We need the window in the face of a palm-sized toy robot, 200,000 a year: lit eyes must shine through it, yet stay unseen when off. Measured from the centre of the head, a ball 48 mm across and 44 high, the surrounding rim's opening reaches 19.9 mm to each side, 13.1 up and 9.5 down. The recess behind the rim reaches 20.5, 13.8 and 10.2, and its flat floor lies 9.6 mm in front of that centre. The rim's underside lies 0.5 mm below the head's surface and a mask 1.8 mm below it, the window has to be held between the two, and it may not stand above the rim, which is 0.7 mm proud; the 64.5 g toy must survive a 1 m fall.

The window has to pass light, hide what is behind it and take a fall. Smoked polycarbonate does all three, and moulding gives the curved faces directly.

The rim can hold it without glue on the visible face if the piece is stepped. A flange fills the recess with 0.1 mm to spare a side. It lies from 0.55 to 1.75 mm under the head's surface, which leaves 0.05 mm to both rim and mask. The flange is 1.2 mm thick and reaches about 0.5 mm under the rim at the sides. There the head's curve would carry its back into the recess's floor, so the back is cut flat 1 mm short of it, and the flange thins to about 0.4 mm at its edge.

Inside the rim's opening, again with 0.1 mm a side, the window rises to 0.2 mm proud of the head. That makes it 1.95 mm thick in the middle, and it stands 0.5 mm less proud of the head than the rim does. Front and back follow the head's curve. The gate goes on the flange, where the rim covers its mark.

The model, in CadQuery:

```python
"""Visor. The head's centre lies at (0, 0, 62); the face looks toward -y, z is up, and left is the robot's own left, at +x."""

import math
import cadquery as cq

FIT = 0.1  # a side, round a piece that only lies in its seat
FAR = 32  # in front of the whole head, measured from its centre
HEAD_R, HEAD_HALF_H, HEAD_Z = 24, 22, 62
VISOR_OUTLINE = [(0, 75.1), (7.2, 74.4), (13.4, 72.2), (17.9, 68.4), (19.9, 63), (19, 58), (16, 54.3), (11.2, 52.5), (6.6, 52.8), (3.4, 54.1), (1.4, 55.1), (0, 55.3)]
WELL_OUTLINE = [(0, 75.8), (7.3, 75.1), (13.7, 72.8), (18.4, 68.8), (20.5, 63), (19.6, 57.7), (16.4, 53.7), (11.3, 51.8), (6.2, 52.1), (2.8, 53.1), (0, 53.6)]
RIM_SEAT = 0.55
VISOR_PROUD = 0.2
VISOR_BACK = 1.75
VISOR_BACK_Y = -10.6


def polar(centre, reach, angle):
    return centre[0] + reach * math.cos(math.radians(angle)), centre[1] + reach * math.sin(math.radians(angle))


def bearing(a, b):
    return math.degrees(math.atan2(b[1] - a[1], b[0] - a[0]))


def both_sides(half):
    """An outline from its left half."""
    return half + [(-x, z) for x, z in half[::-1] if x]


def head(inset):
    """The head's ball, inset under its skin; negative stands proud of it."""
    r, half_h = HEAD_R - inset, HEAD_HALF_H - inset
    return (
        cq.Workplane("YZ", origin=(0, 0, HEAD_Z))
        .moveTo(0, -half_h)
        .ellipseArc(r, half_h, -90, 0)
        .ellipseArc(r, half_h, 0, 90)
        .close()
        .revolve(360, (0, 0, 0), (0, 1, 0))
    )


def face_curve(half, grow):
    points = both_sides(half)
    normals = [bearing(a, b) + 90 for a, b in zip(points[-1:] + points[:-1], points[1:] + points[:1])]
    return [polar(p, grow, normal) for p, normal in zip(points, normals)]


def face_prism(half, grow, back):
    """One of the face's outlines, drawn forward from back."""
    return (
        cq.Workplane("XZ", origin=(0, back, 0))
        .spline(face_curve(half, grow), periodic=True, makeWire=True)
        .extrude(FAR + back)
    )


flange = face_prism(WELL_OUTLINE, -FIT, VISOR_BACK_Y).intersect(head(RIM_SEAT))  # the flange under the rim
visor = (
    flange
    .union(face_prism(VISOR_OUTLINE, -FIT, VISOR_BACK_Y - 1).intersect(head(-VISOR_PROUD)))
    .cut(head(VISOR_BACK))
)

result = visor
```
